Pupils aged 10 and up handle a toy tank whose gun barrel is a 2 mm steel rod. The rod's free end must not be left bare.

- It fits on the plain end of the rod, which is drawn to 2 mm ±0.013 mm and then nickel-plated, and has a 0.3 mm chamfer and no groove, flat or thread.
- It must stay on under a 60 N pull, for the life of the toy.
- It is fitted in the factory, so a press is available.
- With the gun fully lowered, the barrel slopes down at 23 degrees and the centre of its bare end is 4.4 mm above the floor. The covered end must not touch.
- It may add at most 15 mm to the barrel's length, so that the tank still fits its tray.
- 50,000 a year; no loose second piece.

A smooth rod offers nothing to hook onto, so the hold has to come from squeeze over length. The bore is 1.9 mm on a 2 mm rod, held to ±0.03 mm, and grips for nearly all of its 14 mm depth. A press fits it, so it needs no easy guide, only a 0.3 mm lead-in. I estimate about 340 N to pull it off when new, to be tested, also after the plastic has relaxed.

The depth is there for the life of the toy, as PP keeps only some 40% of its squeeze over the months. A 7.2 mm deep bore in a 3.5 mm body would hold about 130 N when new, but that leaves about 52 N of the 60 N needed, and less in a wide bore or on a thin rod. Here the length that grips is 13.4 mm instead of 6.6 mm, and the thicker wall squeezes about 1.3 times as hard, so the relaxed hold is 130 × 13.4 / 6.6 × 1.3 × 0.4 = 137 N. The widest bore on the thinnest rod has 0.057 mm of squeeze instead of 0.1 mm, and still holds about 78 N. The thicker wall is also needed to bear the press, which must cup the nose and grip the rod close to its end. The tightest bore on the thickest rod has 0.143 mm of squeeze and takes about 490 N to press on. On the 17.8 mm² of wall behind the nose that is 28 MPa, and PP yields at some 33 MPa. The deeper bore reaches back along the rod, so the barrel gets no longer by it.

PP stretches over the rod without cracking. The body is 5.5 mm in diameter next to the flange, about 1.8 mm of wall.

A ball end would be blunter, but the floor is close when the gun is down. This shape stays 2.3 mm clear. The nose rounds down to a 2.2 mm flat, with 1.6 mm of plastic over the steel, which is all that it adds to the barrel.

A 6.5 mm flange, 2 mm long, surrounds the mouth. The mould strips the cap off its core pin by this flange.

The part in CadQuery (millimetres):

```python
"""Tip cap. The mouth lies on z = 0."""

import math
import cadquery as cq

LEAD_IN = 0.3
DRAFT = 1
CAP_L, CAP_D, CAP_TIP_D, CAP_NOSE = 15.6, 5.5, 2.2, 3
CAP_FLANGE_D, CAP_FLANGE_L = 6.5, 2
CAP_BORE, CAP_DEPTH = 1.9, 14  # bore within 0.03 either way; it grips all the way past the lead-in and is pressed on in the factory: by estimate, 340 N pulls it off when new, 137 N once the PP has relaxed
SLOPE = math.tan(math.radians(DRAFT))

bore_r = CAP_BORE / 2
bore = (
    cq.Workplane("XZ")
    .polyline([(0, 0), (bore_r + LEAD_IN, 0), (bore_r, LEAD_IN), (bore_r, CAP_DEPTH), (0, CAP_DEPTH)])
    .close()
    .revolve(360, (0, 0), (0, 1))
)

shoulder = CAP_L - CAP_NOSE
waist = CAP_D / 2 - (shoulder - CAP_FLANGE_L) * SLOPE
cap = (
    cq.Workplane("XZ")
    .moveTo(0, 0)
    .lineTo(CAP_FLANGE_D / 2, 0)
    .lineTo(CAP_FLANGE_D / 2 - CAP_FLANGE_L * SLOPE, CAP_FLANGE_L)
    .lineTo(CAP_D / 2, CAP_FLANGE_L)
    .lineTo(waist, shoulder)
    .tangentArcPoint((CAP_TIP_D / 2, CAP_L), relative=False)
    .lineTo(0, CAP_L)
    .close()
    .revolve(360, (0, 0), (0, 1))
    .cut(bore)
)

result = cap
```
